A 4 mm safety rope is tied through an eye at each end of a window robot, and this part lines the eye so that the rope neither frays nor cuts into the plastic. The datum is the roof of a rope channel under the chassis, at least 10.7 mm wide and 8 mm deep. From it a reamed 7.00 mm hole runs up through 13.5 mm of chassis, then a 7.7 mm hole through the shell, whose outer face is at 15.5 mm. In a fall the rope pulls sideways with 400 N. The eye is outdoors and often damp. Yearly need: 100,000.

Fraying happens at edges, so the two mouths matter most. Both are rounded to 0.9 mm, which at the upper end is nearly the whole wall. The bore is 4.8 mm, which lets a 4 mm rope through with 0.8 mm to spare.

Stainless steel 303 stands the damp and turns well from bar. The barrel measures 7.04 mm, a 0.04 mm press fit in the chassis. Over 13.5 mm of plastic, 400 N gives a mean pressure of 400 / (7.04 x 13.5) = 4.2 MPa.

A flange, 9.5 mm across and 1.2 mm thick, seats against the channel's roof. It sets the depth, stops the liner from being drawn up through the hole, and fits the channel. The barrel is 15.7 mm long and ends 0.2 mm proud of the shell, so the rope turns over steel and not over the shell's edge. The outer edges are broken by 0.2 mm, which also starts the barrel in its hole.

The part in CadQuery (millimetres):

```python
"""Eye liner. Its flange seats on z = 0, under the roof of the rope's gap."""

import cadquery as cq

EYE_Z = 39.5
LINER_D, LINER_BORE, LINER_PROUD, LINER_ROUND = 7, 4.8, 0.2, 0.9  # both mouths are rounded for the rope
LINER_RIM = 9.5
LINER_RIM_T = 1.2
LINER_PRESS = 0.04
LINER_BREAK = 0.2
ROPE_GAP_Z = 24

liner = (
    cq.Workplane("XY")
    .circle((LINER_D + LINER_PRESS) / 2)
    .extrude(EYE_Z + LINER_PROUD - ROPE_GAP_Z)
    .union(cq.Workplane("XY").circle(LINER_RIM / 2).extrude(-LINER_RIM_T))
    .faces("<Z")
    .workplane()
    .hole(LINER_BORE)
)
for end in ("<Z", ">Z"):
    liner = liner.faces(end).edges(cq.selectors.RadiusNthSelector(0)).fillet(LINER_ROUND)
    liner = liner.faces(end).edges(cq.selectors.RadiusNthSelector(-1)).fillet(LINER_BREAK)

result = liner
```
